We need a seal between a round electrical junction box and its cover, on a drum motor for food conveyors.

The box's rim is flat, 72 mm inside and 88 mm outside. Four blind M4 holes are tapped into it on an 80 mm circle, 90 degrees apart. The cover is a flat disc of 88 mm with 4.5 mm holes in the same places, and its screws are tightened to 1 N m. Nothing but the seal sets the gap between the two.

The joint is foamed and hosed every night and has to meet IP66. Rooms range from -25 to 40 °C. No gear oil reaches the box. Electricians open the cover to connect the supply cable, so the seal must come away and go back by hand. Quantity: 1,000 a year.

No oil reaches this joint, so the rubber only has to stand water, foam and cold. Silicone stays elastic well below -25 °C.

The gasket is a flat ring that covers the whole rim, 72 mm inside and 88 mm outside. Sheet 2 mm thick leaves something to squeeze: I plan on 0.4 mm, or 20 per cent, when the screws are tight. Whether 1 N m gives that with the sheet as bought is to be tested, along with IP66.

Water can creep under a screw head and down its hole, so the seal depends on the rubber between hole and chamber. The four holes are therefore only 4.5 mm, which clears an M4 screw and leaves a web of 40 - 2.25 - 36 = 1.75 mm on the inner side. The outer web is the same.

Webs that narrow don't suit a steel-rule die, so the ring is cut from sheet by laser. That also needs no tool for 1,000 pieces a year. The screws hold it in place, and it lifts off without glue.

CAD program (OpenSCAD, mm):

```openscad
// Box gasket.

$fn = 96;

CLEAR = 4.5;  // clearance hole for an M4 screw
BOX_D = 88;
GASKET_T = 2;
LID_SCREW_R = 40;
LID_ANGLES = [45, 135, 225, 315];
BOX_BORE = 72;
eps = 0.01;

module ring(bore, d, length) {
    linear_extrude(length)
        difference() {
            circle(d = d);
            circle(d = bore);
        }
}

module holes(r, angles, d, depth) {
    for (a = angles)
        rotate([0, 0, a])
            translate([r, 0, -eps])
                cylinder(d = d, h = depth + 2 * eps);
}

difference() {
    ring(BOX_BORE, BOX_D, GASKET_T);
    holes(LID_SCREW_R, LID_ANGLES, CLEAR, GASKET_T);
}
```
